We want the fixed end piece of a strain wave drive in a robot's wrist. It holds the toothed outer ring and the input bearing, and closes the grease room. Depths are from the fork's seat face: minus goes into the fork, plus toward the belt.

- Fork: bore 66 mm, eight M3 threads on a 74 mm circle. A 3 mm grease vent leaves the bore at −11 mm, midway between two of the threads.
- Main bearing: outer ring 66 mm, its face at −14 mm, covered by a selected shim of about 0.5 mm. It must be clamped.
- Toothed ring: 60 mm outside, −9.5 to −3 mm, twelve M3 threads on a 54 mm circle, facing the belt side.
- Input bearing: 22 mm outside, flange 25 × 1.5 mm, outer face at +6.5 mm.
- Belt pulley: starts at +10 mm, 23 mm across.

Torque is 22 N m, 43 N m at peak. The teeth need all three seats on one centre. Grease must get in from the belt side. 1,500 a year, one per wrist.

The teeth mesh well only if fork spigot, toothed ring and input bearing share one centre. So the housing is turned, with all its seats cut in the first chucking. Aluminium 7075-T6 is light at the end of the arm and strong enough for M3 threads.

The spigot is 65.96 mm and ends at −13.5 mm, where it presses on the shim and clamps the bearing's outer ring. Inside, a 60 mm bore takes the toothed ring against a shoulder at −3 mm. A 21.99 mm seat holds the input bearing, with a recess for its flange, and three M3 threads on a 30 mm circle take screws that retain it.

An 82 × 5 mm flange bolts to the fork. At the peak each of its eight screws sees 43 / (8 × 0.037) = 145 N, which friction carries. An M6 port on a 40 mm circle lets grease in beside the pulley, and a 2.5 mm hole in the spigot lets it out.

The model, in build123d:

```python
"""B housing. z runs along the axis toward the belt; the fork's seat face, from which the brief measures, is at z = 61."""

import math
from collections import namedtuple
from build123d import *

Skim = namedtuple("Skim", "name side level outline height walled walls_only", defaults=(4, False, False))  # a machined flat
Bore = namedtuple("Bore", "name side level d depth at cored lead fit", defaults=((0, 0), 0, 0, False))
Holes = namedtuple("Holes", "name side level points d depth kind head sink", defaults=("clear", 0, 0))  # clear, tapped or reamed
Break = namedtuple("Break", "name side level size", defaults=(0.4,))  # the square edges round the flats on one level are broken; up to 0.4 this is not drawn
Round = namedtuple("Round", "start outside inside lead", defaults=((), 0.5))  # a turned piece: steps of (diameter, up to z)


def ring(diameter, count, start=0, at=(0, 0)):
    turns = [math.radians(start + 360 * k / count) for k in range(count)]
    return [(at[0] + diameter / 2 * math.cos(t), at[1] + diameter / 2 * math.sin(t)) for t in turns]


SLIP = 0.04  # a pilot is this much under its bore
SNUG = 0.01  # the seat of a small bearing's outer ring is this much under the ring, which is pressed in
PITCH = {3: 0.5, 4: 0.7, 5: 0.8, 6: 1, 8: 1.25, 10: 1.5, 12: 1.75, 16: 2}
CLEAR = {3: 3.4, 4: 4.5, 5: 5.5, 6: 6.6, 8: 9, 10: 11, 12: 13.5, 16: 18}
B_FLOOR = 61
B_HOUSING_SCREWS = ring(74, 8, 22.5)
B_GREASE = ring(40, 1, 15)[0]
B_VENT_Y = 50
SPLINE_SCREWS = ring(54, 12)
B_BEARING_Y = 67.5
B_RETAINERS = ring(30, 3, 60)
B_HOUSING = Round(47.5, [(66 - SLIP, B_FLOOR), (82, 66), (48, B_BEARING_Y)], [(60, 58), (47, 59.5), (22 - SNUG, 66), (25.2, B_BEARING_Y)], 0.3)
B_HOUSING_CUTS = [Holes("flange screws", "+Z", 66, B_HOUSING_SCREWS, CLEAR[3], 5.5), Holes("spline screws", "+Z", 66, SPLINE_SCREWS, CLEAR[3], 8.5),
                  Holes("bearing screws", "+Z", B_BEARING_Y, B_RETAINERS, 3, 9, "tapped"), Holes("grease port B", "+Z", B_BEARING_Y, [B_GREASE], 6, 10.5, "tapped"),
                  Holes("grease vent B", "-Y", -33, [(0, B_VENT_Y)], 2.5, 4)]


def point(side, level, u=0, v=0):
    return Vector({"X": (level, u, v), "Y": (u, level, v), "Z": (u, v, level)}[side[-1]])


def outward(side):
    return -1 if side[0] == "-" else 1


def spot(side, level, u=0, v=0):
    """A place on a face, with z out of it and x along u."""
    return Plane(point(side, level, u, v), x_dir=point(side, 0, 1), z_dir=point(side, outward(side))).location


def spots(side, level, points):
    return [spot(side, level, *p) for p in points]


def arcs(outline):
    """Start, middle and end of the arc that each circle gives to an outline."""
    normals = [math.atan2(b[1] - a[1], b[0] - a[0]) - math.acos((a[2] - b[2]) / math.dist(a[:2], b[:2])) for a, b in zip(outline, outline[1:] + outline[:1])]
    out = []
    for (u, v, r), first, last in zip(outline, normals[-1:] + normals[:-1], normals):
        turn = (last - first) % math.tau if r > 0 else -((first - last) % math.tau)
        out.append([(u + r * math.cos(first + f * turn), v + r * math.sin(first + f * turn)) for f in (0, 0.5, 1)])
    return out


def rim(outline, side="Z", level=0):
    if len(outline) == 1:
        return Wire.make_circle(outline[0][2], Plane(spot(side[-1], level, *outline[0][:2])))
    bends = [[point(side, level, *p) for p in arc] for arc in arcs(outline)]
    edges = []
    for bend, following in zip(bends, bends[1:] + bends[:1]):
        if (bend[0] - bend[2]).length > 1e-5:
            edges.append(Edge.make_three_point_arc(*bend))
        edges.append(Edge.make_line(bend[2], following[0]))
    return Wire(edges)


def prism(outline, side, start, end, holes=()):
    return Solid.extrude(Face(rim(outline, side, start), [rim(h, side, start) for h in holes]), point(side, end - start))


def spun(points):
    """A body of revolution about z through (radius, z)."""
    return Solid.revolve(Face(Wire.make_polygon([(r, 0, z) for r, z in points])), 360, Axis.Z)


def drilled_depth(holes):
    return holes.depth + {"clear": 0, "reamed": 1, "tapped": 2 * PITCH.get(holes.d, 0)}[holes.kind]


def cutters(cuts):
    """What the flats, bores and holes of a list take away."""
    solids = []
    for cut in (c for c in cuts if not isinstance(c, Break)):
        if isinstance(cut, Skim):
            solids.append(prism(cut.outline, cut.side, cut.level, cut.level + outward(cut.side) * cut.height))
            continue
        r = cut.d / 2
        if isinstance(cut, Bore):
            mouth = [(r, -cut.lead), (r + cut.lead + 0.2, 0.2)] if cut.lead else [(r, 0.2)]
            solids.append(spot(cut.side, cut.level, *cut.at) * spun([(0, -cut.depth), (r, -cut.depth), *mouth, (0, 0.2)]))
            continue
        core = r - {"clear": 0, "reamed": 0.1, "tapped": PITCH.get(cut.d, 0) / 2}[cut.kind]
        floor = [(0, -drilled_depth(cut) - core * math.tan(math.radians(20))), (core, -drilled_depth(cut))]
        wall = [(core, -cut.depth), (r, -cut.depth)] if core < r else []
        mouth = [(r, 0), (cut.head / 2, 0), (cut.head / 2, cut.sink + 0.2), (0, cut.sink + 0.2)] if cut.head else [(r, 0.2), (0, 0.2)]
        hole = spun(floor + wall + mouth)
        solids += [place * hole for place in spots(cut.side, cut.level, cut.points)]
    return solids


def contour(piece, inside=False):
    """The outside or the bore of a turned piece as (radius, z), with a lead-in on each standing edge."""
    steps, way = (piece.inside, -1) if inside else (piece.outside, 1)
    points = []
    for k, (d, end) in enumerate(steps):
        start = steps[k - 1][1] if k else piece.start
        rises = [way * (d - steps[j][0]) / 2 if 0 <= j < len(steps) else math.inf for j in (k - 1, k + 1)]
        first, last = (piece.lead if rise > 1.5 * piece.lead else 0 for rise in rises)
        first, run = (rises[0], 1) if 0 < rises[0] < SLIP else (first, first)  # a pilot tapers into a pressed seat
        points += [(round(d / 2 - way * first, 6), start), (round(d / 2, 6), start + run), (round(d / 2, 6), end - last), (round(d / 2 - way * last, 6), end)]
    return list(dict.fromkeys(points))


def half_section(piece):
    bore = contour(piece, True) if piece.inside else [(0, piece.start), (0, piece.outside[-1][1])]
    return Face(Wire.make_polygon([(r, 0, z) for r, z in contour(piece) + bore[::-1]]))


def flank(module, teeth, shift, backlash):
    """One side of an involute tooth of 20 degrees, from root to past the tip, as (radius, half angle)."""
    pitch_r, pressure = module * teeth / 2, math.radians(20)
    base, root, tip = pitch_r * math.cos(pressure), pitch_r + module * (shift - 1.25), pitch_r + module * (shift + 1.05)
    middle = (math.pi / 2 + 2 * shift * math.tan(pressure) - backlash / module) / teeth + math.tan(pressure) - pressure
    low = max(base, root + 0.35 * module)
    radii = [low + (tip - low) * k / 4 for k in range(5)]
    side = [(r, middle - math.tan(math.acos(base / r)) + math.acos(base / r)) for r in radii]
    return [(root, side[0][1] + 0.3 * module / root), *side]


def tooth_gaps(gear):
    """The gaps of a spur gear about z, with a tooth on +x."""
    side = flank(*gear[:3], gear.backlash)
    a, b = ([Vector(r * math.cos(t), r * math.sin(t), gear.start - 0.01) for r, t in half] for half in (side, [(r, math.tau / gear.teeth - t) for r, t in side]))
    beyond = Vector(0.55 * (a[-1].X + b[-1].X), 0.55 * (a[-1].Y + b[-1].Y), a[-1].Z)
    edges = [Edge.make_spline(a[1:]), Edge.make_spline(b[1:]), *(Edge.make_line(p, q) for p, q in ((a[0], a[1]), (a[-1], beyond), (beyond, b[-1]), (b[1], b[0]), (b[0], a[0])))]
    gap = Solid.extrude(Face(Wire(edges)), (0, 0, gear.end - gear.start + 0.02))
    return [Rot(0, 0, 360 * k / gear.teeth) * gap for k in range(gear.teeth)]


def keyway_reach(servo):
    """From the axis to the bottom of a hub's keyway, DIN 6885."""
    return servo.shaft / 2 + {5: 2.3, 6: 2.8}[servo.key]


piece = B_HOUSING
cuts = B_HOUSING_CUTS
gear = None
keyed_to = None

with BuildPart() as part:
    revolve(half_section(piece), Axis.Z)
    if gear:
        add(tooth_gaps(gear), mode=Mode.SUBTRACT)
    if keyed_to:
        with BuildSketch(Plane.XY.offset(piece.start)):
            Rectangle(keyway_reach(keyed_to), keyed_to.key, align=(Align.MIN, Align.CENTER))
        extrude(amount=piece.outside[-1][1] - piece.start, mode=Mode.SUBTRACT)
    if cuts:
        add(cutters(cuts), mode=Mode.SUBTRACT)

result = part.part
```
